A tall cabinet door bows at mid height under its rubber seal, so a latch on the lock rod must be caught there and drawn in. The catch mounts on the flat inner side of the door post, on two holes for 5.5 mm tapping screws, 25 mm apart vertically; the datum is midway between them. The latch is 4 mm thick and 22 mm high. Sideways it spans the plane of the post's inner side, from 16 mm on the opening's side to 4 mm on the post's, where it passes in front of the post; the lock rod runs 6 mm from that plane, on the opening's side. When locked it lies 19.5 to 23.5 mm in front of the datum and from 13 mm below it to 9 above. It comes down 14 mm to get there, pushed with 200 N. The door's inner skin is 33 mm in front of the datum. One per cabinet, 600 a year.

The latch arrives from above, so I give the plate a hook that opens upward, with its finger in front of the latch. The finger's back face is 23.6 mm from the datum, 0.1 clear of the locked latch. Its top slopes forward by 3.5 mm over 6.5 mm of height, and this ramp draws the door in. The tip ends 1.5 mm below the datum; the raised latch clears it by 2.6 mm.

Without friction, 200 N on that ramp gives 200 x 6.5 / 3.5 = 370 N on the finger. The arm below it is 10 mm high. At 3 mm thickness, with both forces at the tip, it sees (370 x 18.5 + 200 x 18) / 50 + 370 / 30 = 220 MPa, just under the yield point of S235; friction on the ramp lowers it.

All this lies in one plane, so it is a single laser-cut profile, tumbled and zinc plated. The screw holes are 6 mm.

The part in build123d (millimetres):

```python
"""Centre keeper. Origin between its screws, on the face away from the door post; x points to the rear, y up, and the face z = 3 lies on the post. The latch slides down the ramp of its hook and draws the door in."""

from build123d import *

DEPTH = 600
GRID, GRID_IN = 25, 30  # fixing holes: pitch, and distance from the outside
GRID_Y = DEPTH / 2 - GRID_IN
DOOR_Y = -DEPTH / 2 - 5
DOOR_T = 2
ROD_T = 5
ROD_DEPTH = 9
ROD_LEAD = (9, 3.5)
CATCH_T = 3
CATCH_HALF = 9
CATCH_ENDS = (-25, 22)
CATCH_THROAT = -15
CATCH_RAMP = (-8, -1.5)
CLEAR = {2.9: 3.2, 3.9: 4.5, 4: 4.5, 4.8: 5.5, 5: 5.5, 5.5: 6, 6: 6.6, 8: 9, 10: 11, 12: 13.5}
CUT = Mode.SUBTRACT
XY = Plane.XY


def row(count, pitch):
    return [(k - (count - 1) / 2) * pitch for k in range(count)]


def prism(shape, start, end, plane=XY, mode=Mode.ADD, draft=0):
    """Extrudes a sketch between two heights over a plane; with draft it narrows toward the end."""
    way = plane.z_dir if end > start else -plane.z_dir
    faces = [f if f.normal_at().dot(way) > 0 else -f for f in (plane.offset(start) * shape).faces()]
    extrude(faces, amount=abs(end - start), dir=way, taper=draft, mode=mode)


def discs(d, points=((0, 0),)):
    with BuildSketch() as sketch:
        with Locations(*points):
            Circle(d / 2)
    return sketch.sketch


def outline(*points):
    return Face(Wire.make_polygon(points))


def drill(d, points, start, end, plane=XY):
    prism(discs(d, points), start, end, plane, CUT)


half, (foot, head), throat, (knee, tip) = CATCH_HALF, CATCH_ENDS, CATCH_THROAT, CATCH_RAMP
front, face = DOOR_Y + DOOR_T + 0.5 + GRID_Y, DOOR_Y + ROD_DEPTH + ROD_T / 2 - 0.1 + GRID_Y
with BuildPart() as part:
    prism(outline((front, foot), (half, foot), (half, head), (-half, head), (-half, throat), (face, throat), (face, knee), (face - ROD_LEAD[1], tip), (front, tip)), 0, CATCH_T)
    fillet(part.edges().filter_by(Axis.Z), 1.5)
    drill(CLEAR[5.5], [(0, y) for y in row(2, GRID)], 0, CATCH_T)

result = part.part
```
